Many gardeners use push-on hose couplings, while the sprinkler has a swivel nut with a G3/4 female thread. This part joins the two, and 100,000 a year are packed with the sprinklers. Distances are from its free end. The half-inch coupling has a 16 mm bore, which must seal on an O-ring of 11.2 × 2.65 mm centred at 4 mm; its claws close on a 13 mm diameter between 9.5 and 13 mm.

At the other end, the nut's rubber washer lies 9 mm inside its mouth and needs a flat ring to press on. At 6 bar the water tries to push the coupling off with 121 N. The part lies in sun and rain, gets dropped, and should pass water through at least 8 mm.

Sunlight and the number needed point to injection moulding in ASA, which weathers well. A split mould forms the grooves and the outside thread, and a tapered core forms the passage, 8.8 mm at its narrowest.

The nipple is 15.8 mm across, to slide into the 16 mm bore. Its O-ring groove is 11.5 mm at the bottom, which leaves 2.25 mm for a 2.65 mm ring, a squeeze of about 15 per cent. Behind it a 13 mm neck takes the claws. The neck's section is about 68 mm², so 121 N makes under 2 MPa.

The G3/4 thread is 11.5 mm long and so reaches the washer 9 mm inside the nut. Its crests are 0.2 mm under size in diameter, so that it runs easily by hand. This end is hollowed to about 20 mm, which keeps some 2 mm of wall under the thread instead of a thick lump that would sink, and leaves a flat ring at the end for the washer.

CAD program (FreeCAD, mm):

```python
"""Adapter."""

import math
import FreeCAD as App
import Part
from FreeCAD import Vector

G34 = (26.44, 1.814)
THREAD_ANGLE = 55
THREAD_FLAT = 0.3
THREAD_DEPTH = 1.16
PLAY = 0.1
ADAPTER_H = 34
ADAPTER_THREAD = 11.5
NIPPLE_D = 15.8
ORING_Z = 4
ORING_SEAT = 11.5


def turned(*corners):
    """An outline of (radius, z) or (radius, z, fillet) corners, revolved about z."""
    points = [Vector(c[0], 0, c[1]) for c in corners]
    edges = []
    ends = []  # where the outline enters and leaves each corner
    for i, c in enumerate(corners):
        point = points[i]
        if len(c) > 2:
            back = (points[i - 1] - point).normalize()
            ahead = (points[(i + 1) % len(points)] - point).normalize()
            half = back.getAngle(ahead) / 2
            start = point + back * (c[2] / math.tan(half))
            end = point + ahead * (c[2] / math.tan(half))
            middle = point + (back + ahead).normalize() * (c[2] / math.sin(half) - c[2])
            edges.append(Part.Arc(start, middle, end).toShape())
            ends.append((start, end))
        else:
            ends.append((point, point))
    for i in range(len(ends)):
        edges.append(Part.LineSegment(ends[i - 1][1], ends[i][0]).toShape())
    outline = Part.Wire(Part.sortEdges(edges)[0])
    return Part.Face(outline).revolve(Vector(0, 0, 0), Vector(0, 0, 1), 360)


def thread_turn(mouth, root):
    """One turn of the groove of a G3/4 thread, between these radii."""
    wide = THREAD_FLAT / 2 + abs(mouth - root) * math.tan(math.radians(THREAD_ANGLE / 2))
    profile = Part.makePolygon([
        Vector(mouth, 0, wide),
        Vector(root, 0, THREAD_FLAT / 2),
        Vector(root, 0, -THREAD_FLAT / 2),
        Vector(mouth, 0, -wide),
        Vector(mouth, 0, wide),
    ])
    helix = Part.Wire(Part.makeHelix(G34[1], G34[1], root))
    return helix.makePipeShell([profile], True, True)


r, z, crest, seat = NIPPLE_D / 2, ADAPTER_H - ADAPTER_THREAD, G34[0] / 2 - PLAY, ORING_SEAT / 2
groove = thread_turn(crest + 0.1, crest - THREAD_DEPTH).rotated(Vector(0, 0, 0), Vector(0, 0, 1), 10)  # starts at the shoulder, 10 degrees round from the x axis
result = turned(
    (4.4, 0), (r - 1, 0), (r, 1.2), (r, ORING_Z - 1.7), (seat, ORING_Z - 1.55, 0.5), (seat, ORING_Z + 1.55, 0.5),
    (r, ORING_Z + 1.7), (r, 9), (6.5, 9.5, 0.6), (6.5, 13, 1), (r, 14.5, 1), (r, z - 1, 0.8),
    (crest, z), (crest, ADAPTER_H - 0.8), (crest - 0.8, ADAPTER_H), (9.9, ADAPTER_H), (9.7, z + 2.5, 1), (4.7, z + 1, 1),
)
for turn in range(8):
    result = result.cut(groove.translated(Vector(0, 0, z + turn * G34[1])))
Part.show(result)
```
